Design the pinion that takes the drive off a small servo's motor, which turns at up to 16,000 rpm and gives 12 mN m at stall. The shaft is 1.5 mm across with a knurl of 1.55 mm over its last 2.3 mm, and ends 4.2 mm above the motor's face; the mating steel wheel has 50 teeth of module 0.3, shifted in by 0.4 module, on an axis 9 mm away, and lies between 2.9 and 4.0 mm above that face. The pinion runs in grease inside a round hollow of 2.2 mm radius, and 100,000 are wanted each year.

The centre distance settles the teeth: 2 x 9 / 0.3 - 50 = 10. Ten teeth would be undercut by the hob, so they are shifted out by 0.4 module, which matches the wheel's shift and keeps the centres at 9 mm. The tips are then topped to 3.78 mm across, because the shift would leave them too pointed. That clears the hollow by 0.3 mm.

The tooth load is only 12 / 1.5 = 8 N, so brass C360 is strong enough. It drills and hobs easily and runs well against steel.

The pinion is 2.3 mm long. It uses the whole knurl for grip and overlaps the wheel at both faces. The bore is a plain 1.5 mm with a small lead-in at its lower end, and the knurl, 0.05 mm larger across, bites into it. About 0.5 mm of brass remains between bore and tooth roots.

The part in build123d (millimetres):

```python
"""Motor pinion. Origin: on its axis, in its lower face, which sits 1.9 above the motor's face."""

from math import acos, cos, pi, radians, sin, tan
from build123d import *

LEAD_IN = 0.3
STAGE_1 = (0.3, 10, 50)  # the finest hob's module
PRESSURE_ANGLE, SHIFT, BACKLASH = 20, 0.4, 0.025  # pinions are shifted out, wheels in; each tooth is thinned
TOPPING = 0.1  # modules taken off the pinions' tips, which leaves them a land of a third of a module
MOTOR_PINION_H = 2.3
MOTOR_SHAFT_D = 1.5


def polar(radius, angle):
    return radius * cos(angle), radius * sin(angle)


def tip_d(module, teeth, shift):
    return module * (teeth + 2 + 2 * shift)


def pinion_d(stage):
    module, teeth, _ = stage
    return tip_d(module, teeth, SHIFT - TOPPING)


def toothed(module, teeth, shift):
    """Outline of an involute gear, with a tooth on +x."""
    alpha, pitch_r, tip_r = radians(PRESSURE_ANGLE), module * teeth / 2, tip_d(module, teeth, shift) / 2
    base_r, root_r = pitch_r * cos(alpha), tip_r - 2.25 * module
    thickness = module * (pi / 2 + 2 * shift * tan(alpha)) - BACKLASH
    start_r = max(base_r, root_r)
    radii = [start_r + (tip_r - start_r) * (k / 4) ** 1.5 for k in range(5)]
    halves = [thickness / (2 * pitch_r) + tan(alpha) - alpha - tan(acos(base_r / r)) + acos(base_r / r) for r in radii]
    flank = [polar(r, half) for r, half in zip(radii, halves)]
    with BuildSketch() as tooth:
        with BuildLine():
            Spline(*flank)
            Line(flank[0], polar(root_r - module / 2, halves[0]))
            mirror(about=Plane.XZ)
            ThreePointArc(flank[-1], (tip_r, 0), polar(tip_r, -halves[-1]))
            Line(polar(root_r - module / 2, halves[0]), polar(root_r - module / 2, -halves[0]))
        make_face()
    with BuildSketch() as gear:
        Circle(root_r)
        with PolarLocations(0, teeth):
            add(tooth.sketch)
    return gear.sketch


def round_section(points):
    """Half section of a round piece about z, from (radius, height) corners."""
    with BuildSketch(Plane.XZ) as section:
        with BuildLine():
            Polyline(*points, close=True)
        make_face()
    return section.sketch


def seat(d, mouth, floor, lead=LEAD_IN):
    """A bore about z from mouth to floor, with a lead-in at its mouth; here it goes right through."""
    with BuildPart() as bore:
        step = lead if floor > mouth else -lead
        revolve(round_section([(0, mouth), (d / 2 + lead * tan(radians(30)), mouth), (d / 2, mouth + step), (d / 2, floor), (0, floor)]), Axis.Z)
    return bore.part


module, teeth, _ = STAGE_1
with BuildPart() as gear:
    extrude(toothed(module, teeth, SHIFT), MOTOR_PINION_H)
    Cylinder(pinion_d(STAGE_1) / 2, 2 * MOTOR_PINION_H, mode=Mode.INTERSECT)
    add(seat(MOTOR_SHAFT_D, 0, MOTOR_PINION_H, LEAD_IN / 2), mode=Mode.SUBTRACT)

result = gear.part
```
